A pin is wanted that crosses a 20 mm thick fork and carries four rollers with 8 mm bores, each 4.4 mm wide. Two run between the prongs, which stand 10.3 mm apart, and take 614 N together from a crank. One runs outside each prong and takes half of a 444 N side load; both must stay on the pin with about 0.1 mm of play on each face. The prongs have 8 H7 holes. Beyond the rollers, the pin's ends travel along grooves 12 mm wide, whose floors lie 17.2 mm from the fork's middle. A fitter has to draw the pin out with hand tools to change rollers. Grease is renewed only at overhauls, and 600 clamps a year take one each.

The pin must be hard for the rollers and still come out by hand, so it is turned in 16MnCr5, case-hardened, and ground to 7.96 mm as a slip fit. Bending is mild. On each side, 222 N of side load runs from the inner roller to the outer one, 9.8 mm away, and the prong takes 212 N at 5.1 mm. Together that gives some 49 MPa.

A head 10.5 mm across and 2 mm thick keeps one outer roller, and a clip in a groove keeps the other. A head at both ends would need riveting and couldn't be undone. From the head to the groove is 29.2 mm: 20 mm of fork, two rollers of 4.4 mm, and 0.4 mm of play.

The groove is 5 mm across and 0.75 mm wide, for a standard clip. Both ends finish 16.6 mm from the middle, 0.6 mm short of the grooves' floors. The ends are chamfered 0.5 mm, which helps the pin find the rollers.

CAD program (CadQuery, mm):

```python
"""Clevis pin. A slip fit in the clevis; its head and a clip keep a roller on each end."""

import cadquery as cq

AXLE_D = 8
RUN = 0.04
PIN_EDGE = 0.5
AXLE_HEAD_D = 10.5
AXLE_HEAD_H = 2
CLIP_GROOVE_D = 5
CLIP_GROOVE_W = 0.75
ROLLER_W = 4.4
ROLLER_GAP = 0.1
CLEVIS_T = 20
ROLLER_Y = CLEVIS_T / 2 + ROLLER_GAP + ROLLER_W / 2
AXLE_GRIP = 2 * (ROLLER_Y + ROLLER_GAP) + ROLLER_W

pin = (
    cq.Workplane("XY")
    .workplane(offset=-AXLE_GRIP / 2 - AXLE_HEAD_H)
    .circle((AXLE_D - RUN) / 2)
    .extrude(AXLE_HEAD_H + AXLE_GRIP)
    .edges("<Z")
    .chamfer(PIN_EDGE)
)

head = (
    cq.Workplane("XY")
    .workplane(offset=AXLE_GRIP / 2)
    .circle(AXLE_HEAD_D / 2)
    .extrude(AXLE_HEAD_H)
    .edges(">Z")
    .chamfer(PIN_EDGE)
)

clip_groove = (
    cq.Workplane("XY")
    .workplane(offset=-AXLE_GRIP / 2)
    .circle(AXLE_D / 2)
    .circle(CLIP_GROOVE_D / 2)
    .extrude(-CLIP_GROOVE_W)
)

result = pin.union(head).cut(clip_groove)
```
